A robot's wire feeder sits in a sheet case 244 long. This piece is the front half of its tray: the floor and the end wall. Datum: middle of the case, underside of the floor, x forward, z up, in mm.
- The rear half of the tray begins at x 0. A panel's foot lies on both floors.
- Two insulators with M6 threads hold the floor at x 62, y ±45.
- Outer face of the end wall: x 122. Torch socket, M24, at y −42, z 102, with an M4 locking screw at y −68, z 81. Gas valve, M12, at y 68, z 26.
- Roof: lies on y 91.5 and is held by M4 screws from outside at x 108, z 36 and 160. Its slope runs at 45° up to z 216.
- Door: closes against y −91.5, with the same slope.
- The torch cable tugs with 100 N. Indoors, some spatter.
- Yearly need: 300.

Floor and wall come from one sheet of 1.5 mm DC01, cut by laser and folded. The wall is 177 mm wide and 216 high, with its top corners cut at 45° to follow roof and door.

A bare sheet that tall would flap when the torch cable tugs, so both upright edges are folded back. On the door side the flange is 12 mm, a stop for the door. On the roof side it is 22 mm, wide enough for two M4 clinch nuts, because the roof's screws come from outside and nobody can hold a nut there. The floor has a 12 mm lip along the door side as well. A third clinch nut takes the screw that stops the torch socket from turning.

The flanges are folded first and the wall last. The floor stops 0.25 mm short of the middle, so the two halves can't push each other off their screws. The finished piece is tumbled and powder coated.

CAD program (build123d, mm):

```python
"""Feeder front."""

from functools import cache
from build123d import *

CLEAR = {3: 3.4, 4: 4.5, 5: 5.5, 6: 6.6, 8: 9, 10: 11, 12: 13.5}
UP = (0, 0, 1)
FRONT = (1, 0, 0)
BACK = (-1, 0, 0)
FAR = (0, 1, 0)


def facing(point, normal):
    """A place whose z is the normal; its x is the piece's x, or y where the normal lies along x."""
    return Location(Plane(point, x_dir=FAR if abs(normal[0]) > 0.99 else FRONT, z_dir=normal))


def spots(place, points):
    return [place * Pos(*p) for p in points]


def corners(x, y):
    return [(x, y), (-x, y), (-x, -y), (x, -y)]


def turned(profile, rounds=()):
    """A solid of revolution about z from (radius, z) corners; rounds are (corner, radius)."""
    with BuildPart() as part:
        with BuildSketch(Plane.XZ) as section:
            with BuildLine():
                Polyline(*profile, close=True)
            make_face()
            for corner, radius in rounds:
                fillet(section.vertices().sort_by_distance(profile[corner])[0], radius)
        revolve(axis=Axis.Z)
    return part.part


def cut(places, tool):
    with Locations(*places):
        add(tool, mode=Mode.SUBTRACT)


def drilled(places, d, depth):
    cut(places, turned([(0, 0), (d / 2, 0), (d / 2, -depth), (0, -depth)]))


def outline(points, radius=0):
    """A sketch through corners (x, y) or (x, y, radius)."""
    with BuildSketch() as sketch:
        with BuildLine():
            Polyline(*[p[:2] for p in points], close=True)
        make_face()
        for p in points:
            if r := p[2] if len(p) > 2 else radius:
                fillet(sketch.vertices().sort_by_distance(p[:2])[0], r)
    face = sketch.sketch.face()
    return face if face.normal_at().Z > 0 else -face


SHEET = 1.5
TRAY_LONG, TRAY_HALF, CASE_HIGH, CASE_CHAMFER, LIP, NUT_FLANGE = 244, 91.5, 218, 35, 12, 22
COVER_SHEET = 2  # roof and door are stiff enough to be tumbled
SPACERS = corners(62, 45)
WIRE_Y = -42
WIRE_Z = 102
CASE_SCREWS = [(x * (TRAY_LONG / 2 - 14), z) for x in (-1, 1) for z in (36, 160)]
FRONT_HOLES = [(WIRE_Y, WIRE_Z, 24), (68, 26, 12)]  # y, z, thread: torch socket, gas valve
REAR_HOLES = [(WIRE_Y, WIRE_Z, 12), (20, 36, 24), (60, 68, 24), (68, 26, 12)]  # wire inlet, welding socket, control plug, gas coupling
SOCKET_EAR = (-26, -21)
SPARE_HOLE = (-45, 80, 10)


def band(points, thick):
    """A folded sheet's section: points run along its outside and turn left; the inside radius is one thickness."""
    ways = [(Vector(b) - Vector(a)).normalized() for a, b in zip(points, points[1:])]
    lefts = [Vector(-w.Y, w.X) for w in ways]
    mitres = [(a + b) / (1 + a.dot(b)) for a, b in zip([lefts[0], *lefts], [*lefts, lefts[-1]])]
    bent = [0, *[1] * (len(points) - 2), 0]
    outside = [(*p, 2 * thick * b) for p, b in zip(points, bent)]
    inside = [(p[0] + m.X * thick, p[1] + m.Y * thick, thick * b) for p, m, b in zip(points, mitres, bent)]
    return outline(outside + inside[::-1])


@cache
def feeder_tray():
    x, y, top, edge = TRAY_LONG / 2, TRAY_HALF - 2 * SHEET, CASE_HIGH - COVER_SHEET, CASE_HIGH - CASE_CHAMFER
    eave = edge + SHEET
    with BuildPart() as part:
        extrude(Plane.XZ * band([(-x, top), (-x, 0), (x, 0), (x, top)], SHEET), y, both=True)
        extrude(Plane.YZ * outline([(-y, 0), (y, 0), (y, eave), (y - top + eave, top), (top - eave - y, top), (-y, eave)]), x, both=True, mode=Mode.INTERSECT)
        for flange in ([(x - LIP, -TRAY_HALF), (x, -TRAY_HALF), (x, 2 - y)], [(-x, 2 - y), (-x, -TRAY_HALF), (LIP - x, -TRAY_HALF)], [(x, y - 2), (x, TRAY_HALF), (x - NUT_FLANGE, TRAY_HALF)], [(NUT_FLANGE - x, TRAY_HALF), (-x, TRAY_HALF), (-x, y - 2)]):
            extrude(Pos(0, 0, LIP + 2) * band(flange, SHEET), edge - LIP - 4, dir=UP)
        extrude(Plane.YZ * band([(-TRAY_HALF, LIP), (-TRAY_HALF, 0), (2 - y, 0)], SHEET), x - 8, both=True)
        drilled(spots(Pos(0, 0, SHEET), SPACERS), CLEAR[6], SHEET)
        drilled([facing((u, TRAY_HALF, z), FAR) for u, z in CASE_SCREWS], 5.4, SHEET)
        for end, way, holes in ((x, FRONT, FRONT_HOLES), (-x, BACK, REAR_HOLES)):
            for u, z, d in holes:
                drilled([facing((end, u, z), way)], d + 0.4, SHEET)
        drilled([facing((x, WIRE_Y, WIRE_Z), FRONT) * Pos(*SOCKET_EAR)], 5.4, SHEET)
        drilled([facing((-x, *SPARE_HOLE[:2]), BACK)], SPARE_HOLE[2], SHEET)
    return part.part


side = 1

with BuildPart() as part:
    add(feeder_tray())
    split(bisect_by=Plane((side * 0.25, 0, 0), z_dir=(side, 0, 0)))

result = part.part
```
